Needed: a cover for the driver board at the back of a robot joint, which also takes heat from its transistors. z = 0 is the rim's seat; +x points to the connector.

- Seat: a recess 62.8 mm across and 0.6 mm deep, with four M2 threads on a 51 mm circle at 45°. The board has notches 6.6 mm wide there.
- Board: 58.4 mm across, z 0 to 1.6, with a tongue 16.2 mm wide under the connector that reaches x 31. Apart from the connector, the tallest part on it reaches z 6.5.
- Connector at 0°: 16.2 mm wide, top at z 6.8, passing out through the side; sealed afterwards.
- Service socket at 100°: needs an opening of about 5 x 4 mm from the rim up. A rubber bung, pressed into the opening, shuts it when it is not in use.
- Six transistors centred at (3.8, -14.8), tops at z 2.6. On them lies a soft pad, 14 x 7.4 x 2 mm, to be squeezed by 0.4 mm.
- Height at most 10 mm; screw heads must not stand out.
- Knocks, dust and dripping water; 10,000 a year.

The cap must be stiff, conduct heat and have many features inside, so it is die-cast in A380. Only the gate and the screw holes are machined. Then it is tumbled and painted.

It is 62.4 mm across and 8.4 mm high. The wall is 1.2 mm at the rim and the top 1.5 mm, which puts the ceiling at z 6.9, just above the tallest part. The outside has 1.7° of draft and the inside 3.6°.

A pedestal comes down from the ceiling to z 4.2, so the 2 mm pad is squeezed to 1.6 mm. A rim 0.6 mm deep round it keeps the pad in place.

Four recesses in the edge sink the screw heads. Under them, posts 5.6 mm wide run down through the board's notches to the rim, so the screws clamp metal on metal.

Both side openings start at the rim and narrow upward, so the die forms them without slides. The connector's is 16.7 mm wide at its top, which leaves 0.25 mm a side for sealant.

CAD program (CadQuery, mm):

```python
"""Driver cap."""

import math
import cadquery as cq

CAST_R = 0.8  # inside corners of the die castings
DRUM_L = 27
FLANGE_Z = -4
DECK = 0.6
DECK_Z = DRUM_L + DECK
LENGTH, CAP_D, CAP_WALL, CAP_EDGE, CAP_DRAFT, CAP_CORE_DRAFT, BOSS_DRAFT = 40, 62.4, 1.2, 0.7, 1.7, 3.6, 5.5
CAP_H = FLANGE_Z + LENGTH - DECK_Z
CAP_PCD, CAP_SCREWS, CAP_SCREW_START, CAP_HOLE_D, RECESS_W, RECESS_DEPTH = 51, 4, 45, 2.4, 4.5, 2.7
CAP_TOP, CAP_POST_W, HEAD_SEAT_D, HEAD_SINK = 1.5, 5.6, 4.3, 0.8  # the top's wall, posts under the recesses, and the heads' seats
SERVICE_AT, SERVICE_W, SERVICE_H = 100, 5.4, 4
BOARD_T = 1.6
FET_H = 1
FET_COLUMNS = (-2.2, 3.8, 9.8)
FET_ROWS = (-12.4, -17.2)
BRIDGE = (FET_COLUMNS[1], sum(FET_ROWS) / 2)
PAD_L, PAD_W, PAD_T, PAD_CORNER, PAD_SQUEEZE = 14, 7.4, 2, 1, 0.4
NEST_PLAY, NEST_RIM, NEST_DEPTH = 0.15, 1, 0.6  # the pad's nest in the cap
PLUG_X = 23.5
PLUG_L = 13
PLUG_W = 16.2
PLUG_H = 5.2
PLUG_PLAY = 0.25


def tan(degrees):
    return math.tan(math.radians(degrees))


def half_section(points):
    """A half section through (diameter, z) corners, to revolve about the axis."""
    return cq.Workplane("XZ").polyline([(d / 2, z) for d, z in points]).close()


def fingers(pcd, count, start, width, z=0.0, reach=8):
    """Round-ended fingers that run outward from the holes of a bolt circle."""
    return (
        cq.Workplane("XY", origin=(0, 0, z))
        .polarArray((pcd + reach) / 2, start, 360, count)
        .slot2D(reach + width, width)
    )


def cap_skin():
    """The cap's outside, with its four screw recesses."""
    top = CAP_D - 2 * (CAP_H - CAP_EDGE) * tan(CAP_DRAFT)
    skin = half_section(
        [(0, 0), (CAP_D, 0), (top, CAP_H - CAP_EDGE), (top - 2 * CAP_EDGE, CAP_H), (0, CAP_H)]
    ).revolve(360, (0, 0, 0), (0, 1, 0))
    recesses = fingers(CAP_PCD, CAP_SCREWS, CAP_SCREW_START, RECESS_W, CAP_H - RECESS_DEPTH)
    return skin.cut(recesses.extrude(RECESS_DEPTH, taper=-BOSS_DRAFT))


PLUG_WINDOW = (PLUG_W + 2 * PLUG_PLAY, BOARD_T + PLUG_H + PLUG_PLAY)


def window_corners(width, height):
    """An opening in the cap's wall, from its rim up."""
    foot = width / 2 + height * tan(CAP_CORE_DRAFT)
    return [(-foot, 0), (foot, 0), (width / 2, height), (-width / 2, height)]


def rounded_rect(length, width, radius):
    return cq.Sketch().rect(length, width).vertices().fillet(radius)


def cap_room():
    """The cap's inside, and its openings for the plug and the service socket."""
    ceiling, mouth = CAP_H - CAP_TOP, CAP_D / 2 - CAP_WALL
    nest_rim = BOARD_T + FET_H + PAD_T - PAD_SQUEEZE - NEST_DEPTH
    pedestal = (  # heat pedestal over the bridge
        cq.Workplane("XY", origin=(*BRIDGE, nest_rim))
        .placeSketch(
            rounded_rect(
                PAD_L + 2 * (NEST_PLAY + NEST_RIM), PAD_W + 2 * (NEST_PLAY + NEST_RIM), PAD_CORNER + NEST_RIM
            )
        )
        .extrude(ceiling, taper=-BOSS_DRAFT)
    )
    nest = (
        cq.Workplane("XY", origin=(*BRIDGE, nest_rim + NEST_DEPTH))
        .placeSketch(rounded_rect(PAD_L + 2 * NEST_PLAY, PAD_W + 2 * NEST_PLAY, PAD_CORNER))
        .extrude(-NEST_DEPTH, taper=-BOSS_DRAFT)
    )
    posts = fingers(CAP_PCD, CAP_SCREWS, CAP_SCREW_START, CAP_POST_W).extrude(CAP_H, taper=-BOSS_DRAFT)
    room = (
        cq.Workplane(obj=cq.Solid.makeCone(mouth, mouth - ceiling * tan(CAP_CORE_DRAFT), ceiling))
        .cut(pedestal)
        .union(nest)
        .cut(posts)
    )
    post_corners = room.edges().filter(lambda edge: edge.geomType() not in ("LINE", "CIRCLE"))
    room = room.faces(">Z").edges().add(post_corners).fillet(CAST_R)
    for angle, size in ((0, PLUG_WINDOW), (SERVICE_AT, (SERVICE_W, SERVICE_H))):
        window = (
            cq.Workplane("YZ")
            .workplane(offset=PLUG_X - PLUG_PLAY)
            .polyline(window_corners(*size))
            .close()
            .extrude(PLUG_L)
            .rotate((0, 0, 0), (0, 0, 1), angle)
        )
        room = room.union(window)
    return room


cap = (
    cap_skin()
    .cut(cap_room())
    .copyWorkplane(cq.Workplane("XY", origin=(0, 0, CAP_H - RECESS_DEPTH)))
    .polarArray(CAP_PCD / 2, CAP_SCREW_START, 360, CAP_SCREWS)
    .cboreHole(CAP_HOLE_D, HEAD_SEAT_D, HEAD_SINK)
)

result = cap
```
